- Purpose: back wall of the viewing slot in a robot's front cover. It hides the inside and holds the slot's roof above its floor.
- Datum: robot centre, front towards -y.
- Floor and roof: 2 mm aluminium plates, 45 mm apart. Their rear edge runs through (-290, -214), (-256, -293), (-194, -354) and (194, -354).
- A scanner at (257, -363) must see along the whole front.
- The right-hand corner has its own wall, which stays on the robot when the cover comes off. Its nearest edge is at x 197.6.
- On the left the slot ends at y -222, at an outer wall whose inner face is x -298.
- Load: knocks on the cover.
- 200 needed each year.

At 200 a year a bent strip needs no tooling, and 5052 bends and welds well to the aluminium plates above and below. The strip is 2 mm thick and 45 mm high, so it also sets the slot's height.

Its long front face lies at y -363, level with the scanner's centre. Further forward it would cut off the view along the front. Two bends, of 45° and about 21.5°, take it round the left corner to (-297, -222), 1 mm from the outer wall.

All along, it stands some 7 mm in from the plates' rear edge, which leaves a ledge for welding from behind. On the right it stops at x 196.5. That leaves a seam of about 1 mm to the wall that stays on the robot, so the cover comes off without touching it.

The model, in build123d:

```python
"""Front liner."""

from functools import cache
from build123d import *

LENGTH = 800
SLOT_LOW = 145
SLOT_HIGH = 190
SKIN = 2
SKIN_BEND = 2
SEAM = 1
LINER = [(297, 222), (264, 298), (199, 363)]
PLATE_T = 10
WALL_X = 120
CLEAR = {2: 2.4, 3: 3.4, 4: 4.5, 5: 5.5, 6: 6.6, 8: 9}
CUT = Mode.SUBTRACT
ON_BASE = (Align.CENTER, Align.CENTER, Align.MIN)


def pair(x, y):
    return [(-x, y), (x, y)]


def rod(d, z0, z1, at=((0, 0),), mode=Mode.ADD, on=Plane.XY):
    with Locations(*[on.location * Pos(x, y, z0) for x, y in at]):
        Cylinder(d / 2, z1 - z0, align=ON_BASE, mode=mode)


def bore(d, z0, z1, at=((0, 0),), on=Plane.XY):
    rod(d, z0, z1, at, CUT, on)


def bent_section(corners, thickness, radius, plane):
    """A strip of sheet whose outer face follows the corners, which run anticlockwise."""
    points = [Vector(*p) for p in corners]
    normals = [(b - a).normalized().rotate(Axis.Z, 90) for a, b in zip(points, points[1:])]
    inner = [p + (m + n) * (thickness / (1 + m.dot(n))) for p, m, n in zip(points, normals[:1] + normals, normals + normals[-1:])]
    with BuildSketch(plane) as sketch:
        with BuildLine():
            FilletPolyline(*points, radius=radius + thickness)
            FilletPolyline(*inner, radius=radius)
            Line(points[0], inner[0])
            Line(points[-1], inner[-1])
        make_face()
    return sketch.sketch


def shifted(points, by):
    return [(x + by[0], y + by[1]) for x, y in points]


LINER_Z = (SLOT_LOW + SLOT_HIGH) / 2
LINER_SCREWS = pair(WALL_X + PLATE_T / 2, LINER_Z)
Y = LENGTH / 2


def slot_liner(screwed):
    plan = [(-x, -y) for x, y in LINER] + [(LINER[-1][0] - SKIN - SEAM / 2, -LINER[-1][1])]
    with BuildPart() as part:
        extrude(bent_section(plan, SKIN, SKIN_BEND, Plane.XY), SLOT_HIGH - SLOT_LOW, dir=(0, 0, 1))
        if screwed:
            bore(CLEAR[5], 0, Y, shifted(LINER_SCREWS, (0, -SLOT_LOW)), on=Plane.XZ)
    return part.part


@cache
def make_front_liner():
    return slot_liner(False)


result = make_front_liner()
```
